A quadcopter lands on two of these runners, on grass and stones, so 600 are needed a year. Each carries two legs that meet it 93 mm either side of its middle, with saddles shaped for a 20 mm round, and each leg is held by an M4 screw into a blind rivet nut, which needs a 6 mm hole 89.5 mm from the middle. In a nose-down landing the ground pushes up on one tip with 415 N, and the transport case leaves 500 mm for the length.

The tip overhangs the leg like a cantilever, and the worst section is the one with the nut's hole. At a length of 420 mm the tip is 120.5 mm from it, so 415 N makes 50 N·m. A 20 mm tube with a 0.8 mm wall, less the 6 mm hole, then reaches about 305 MPa. 6061-T6 would yield at 276, so the tube is drawn 7075-T6, which yields at about 500.

Both holes go through the upper wall only. A landing stretches the underside, and that stays whole. It also leaves nothing below to catch in grass.

The runner is sawn from stock tube and drilled, with no bends or welds, so it is cheap to make. It is anodised against wet ground. The ends stay open, with 0.3 mm chamfers on their inner edges.

CAD program (CadQuery, mm):

```python
"""Skid."""

import cadquery as cq

LEG_D = 20
LEG_WALL = 0.8
TUBE_CHAMFER = 0.3
SKID_L = 420
FOOT_Y = 93
NUT_INBOARD = 3.5
NUT_D = 6
SKID_HOLES = [(0, side * (FOOT_Y - NUT_INBOARD)) for side in (1, -1)]

skid = (
    cq.Workplane("XZ")
    .circle(LEG_D / 2)
    .circle(LEG_D / 2 - LEG_WALL)
    .extrude(SKID_L / 2, both=True)
    .edges("%CIRCLE")
    .edges(cq.selectors.RadiusNthSelector(0))
    .chamfer(TUBE_CHAMFER)
)

# holed on top only: the side that a landing stretches stays whole
skid = (
    skid.copyWorkplane(cq.Workplane("XY", origin=(0, 0, LEG_D / 2)))
    .pushPoints(SKID_HOLES)
    .hole(NUT_D, LEG_D / 2)
)

result = skid
```
